A motor's rear bearing must slide lengthwise as the shaft warms, yet not rattle. Its housing is aluminium, which outgrows the bearing. A part is wanted between the two that keeps the fit the same, hot or cold.

- Housing: a hub 55 mm outside, bore 50 mm, 17.2 mm deep from its mouth to a shoulder, which is the datum. The shoulder is open inside 47 mm.
- Bearing: 47 mm outside, 14 mm wide, from 2.2 to 16.2 mm above the datum. It is pushed in from the mouth, out of the fitter's sight.
- A wave washer, 46.6 mm outside, works between 0 and 2.2 mm and pushes with 90 N. It goes in through the shoulder's opening and leans on the spigot of a plate behind, which fills the opening up to the datum.
- Radial load 247 N.
- 20 to 100 °C; the part must not creep in the housing.
- 12,000 a year.

Steel grows as the bearing does, so a thin C45 sleeve keeps most of the housing's growth out of the bearing's play. It is turned from tube.

The outside is 50.07 mm, a press fit of 0.07 mm. At 100 °C the aluminium has outgrown the steel by about 50 × 80 × 10e-6 = 0.04 mm, so some 0.03 mm of grip remains. As the grip eases, the squeezed sleeve opens a little. Wall times stiffness is 2.5 × 70 = 175 for the aluminium and 1.5 × 210 = 315 for the steel, so the bore gains about 0.04 × 175 / (175 + 315) = 0.014 mm. The fit is thus not quite the same hot and cold, but in bare aluminium the play would grow by 0.04 mm. A slim taper at the inner end, 0.3 mm over 1 mm, starts the sleeve straight.

Pressing closes a wall of 1.5 mm unevenly. The bore therefore keeps some stock until the sleeve sits in the housing, and is then bored to 47 H7 and washed. That costs a step, but bearing and housing end up in line.

The sleeve is 17.2 mm long and reaches from the shoulder to the mouth, so the wave washer works inside it too. A lead-in of 0.8 × 1.4 mm at the mouth guides the unseen bearing.

CAD program (build123d, mm):

```python
"""Bearing liner."""

from build123d import *

LEAD_IN = 0.5
FLANGE_T = 13.5
HOUSING_L = 97.5
HOUSING_AT = -FLANGE_T - HOUSING_L
BRAKE_L = 42
REAR_HUB_L = 20
PLATE_AT = HOUSING_AT - BRAKE_L
REAR_BEARING = (20, 47, 14)
REAR_BEARING_AT = -148
WAVE = (39.2, 46.6, 0.6, 2.2)  # bore, outside, sheet, working height
LINER_D, LINER_GRIP, LINER_PLAY = 50, 0.07, 0.01  # a steel liner, tight when hot; the press closes it unevenly, so its bore is sized last, in the housing
LINER_AT = REAR_BEARING_AT - WAVE[3]
LINER_L = PLATE_AT + REAR_HUB_L - LINER_AT


def half_section(points, radius=0, rounded=()):
    """A closed outline of (radius, z) to revolve; the corners listed by number are rounded."""
    with BuildSketch(Plane.XZ) as section:
        Polygon(*points, align=None)
        if rounded:
            fillet([section.vertices().sort_by_distance((*points[k], 0))[0] for k in rounded], radius)
    return section.sketch


def liner_lines():
    """Outside and bore from the mouth, as (radius, z)"""
    rim, bore = (LINER_D + LINER_GRIP) / 2, (REAR_BEARING[1] + LINER_PLAY) / 2
    return [(rim, LINER_L), (rim, 2 * LEAD_IN), (rim - 0.3, 0)], [(bore + 0.8, LINER_L), (bore, LINER_L - 1.4), (bore, 0)]


outside, bore = liner_lines()
with BuildPart() as liner:
    revolve(half_section(outside + bore[::-1]), Axis.Z)

result = liner.part
```
